A cat toy runs on two small wheels, each made of a rim, a soft tyre and a cover disc. The rim joins them to the axle. Positions run outward from the wheel's inner face.
- Axle: steel, 1.8 mm, knurled, ending at 3.8 mm. The gearbox wall is 0.5 mm inside the wheel's inner face and must not be touched.
- Tyre: 20 mm outside once fitted, 4.8 mm wide, seat moulded 16.5 mm across, with an inward rib down to 15.3 mm between 1.7 and 3.1 mm. Both stretch by 0.5 mm over the rim, and that grip drives the tyre.
- Cover disc: 15 mm across and 1.2 mm thick, with a ring-shaped spigot 13.7 mm across and 1.6 mm deep. It's bonded in and should end about flush.
- Room: 11 mm radius, 7 mm deep.
- Load: 30 N down when a cat stands on the toy, and up to 60 N if it stands over one wheel; 7.8 mN m of drive torque.
- At most two side actions in the mould. 200,000 a year.

The wheel must stop short of the gearbox every time it's pressed on. The hub is therefore blind: its floor, 3.8 mm deep, meets the axle's end and keeps the 0.5 mm gap with no gauge.

It's injection moulded in ABS. The bore is 1.78 mm, so the knurl bites in to carry the torque, and the hub round it is 4.4 mm across. A 1.4 mm web joins hub and barrel and lies in line with the tyre's rib, near the middle of the tread, where the cat's weight comes in.

The barrel is 17 mm outside with a groove for the rib, so the tyre can't creep off sideways. Two slides form that groove. An outer flange, 18.8 mm across with a 0.7 mm rounded edge, covers the tyre's side but stays 0.6 mm short of the tread.

The disc sits in a recess 1.3 mm deep and ends 0.1 mm below the flange, where claws find little to catch.

CAD program (CadQuery, mm):

```python
"""Rim. The hub is blind: the wheel is pressed on until its floor meets the axle's end."""

import cadquery as cq

WHEEL_X = 24.6
WHEEL_WIDTH = 6.2
TYRE_WIDTH = 4.8
RIM_D = 18.8
DISC_D = 15
DISC_SEAT = 4.9
BARREL_D, BARREL_BORE, GROOVE_D, GROOVE, HUB_D = 17, 13.8, 15.8, (1.7, 3.1), 4.4
ON_KNURL = 0.01
AXLE_SEAT_D = 1.8
AXLE_END = 28.4
HUB_FLOOR = 1


def turned(*profile):
    """A solid of revolution about z from (radius, z) corners."""
    return cq.Workplane("XZ").polyline(profile).close().revolve(360, (0, 0, 0), (0, 1, 0))


hub, axle, floor = HUB_D / 2, AXLE_SEAT_D * (1 - ON_KNURL) / 2, AXLE_END - WHEEL_X
rim = turned(
    (axle + 0.2, 0), (hub, 0), (hub + 0.05, GROOVE[0]), (BARREL_BORE / 2, GROOVE[0]),
    (BARREL_BORE / 2 + 0.05, 0), (BARREL_D / 2 - 0.3, 0), (BARREL_D / 2, 0.3),
    (BARREL_D / 2, GROOVE[0]), (GROOVE_D / 2, GROOVE[0]), (GROOVE_D / 2, GROOVE[1]),
    (BARREL_D / 2, GROOVE[1]), (BARREL_D / 2, TYRE_WIDTH),
    (RIM_D / 2, TYRE_WIDTH), (RIM_D / 2, WHEEL_WIDTH), (DISC_D / 2 + 0.3, WHEEL_WIDTH),
    (DISC_D / 2 + 0.2, DISC_SEAT), (BARREL_BORE / 2, DISC_SEAT), (BARREL_BORE / 2, GROOVE[1]),
    (hub + 0.05, GROOVE[1]), (hub, floor + HUB_FLOOR), (0, floor + HUB_FLOOR), (0, floor),
    (axle, floor), (axle, 0.3),
)
rim = rim.faces(">Z").edges(cq.selectors.RadiusNthSelector(-1)).fillet(0.7)

result = rim
```
